A laser cutter of about 1900 kg (estimated) is set down in the customer's shop by crane. Design the lifting point for one corner of its frame.
- Four points, one at each end of both side beams, take the slings of a spreader, which pull straight up.
- Each sling ends in a 2 t shackle.
- Worst case: two diagonal points carry everything, 1900 × 9.81 / 2 = 9.3 kN each.
- Free place on the beam's flat top: 86 mm across, between the beam's rounded inner edge and a rail beam, and 75 mm along, between the end plate and the cutting table.
- The points stay on the machine for later moves, and must not need removing for work.
- Quantity: 800 a year.

A sling pulls straight up on a small free patch of beam. A plain upright plate does this: S235, 15 mm thick, laser-cut with its hole, then welded on and painted with the frame.

The plate stands lengthwise on the beam. It is 64 mm long, so it fits the 75 mm between end plate and table and can stay there for good.

The 28 mm hole takes the shackle's pin. Its centre is 45 mm above the beam, which keeps the shackle's eyes off the surface. The top is rounded at 30 mm, so the shackle can swing over it, and 18 mm of steel remain above the hole.

The lug's weakest section is beside the hole: 9300 / ((64 - 28) × 15) = 17 N/mm², with S235 yielding at 235. The beam's top, which bends under this pull, has to be checked with the beam.

The model, in CadQuery:

```python
"""Lifting lug. Takes a shackle of 2 t."""

import cadquery as cq

LIFT_W = 64
LIFT_T = 15
LIFT_Z = 45
LIFT_D = 28

lug = (
    cq.Workplane("XY")
    .box(LIFT_W, LIFT_T, LIFT_Z + LIFT_W / 2, centered=(True, True, False))
    .edges("|Y and >Z")
    .fillet(LIFT_W / 2 - 2)
    .faces("<Y")
    .workplane(origin=(0, 0, LIFT_Z))
    .hole(LIFT_D)
)

result = lug
```
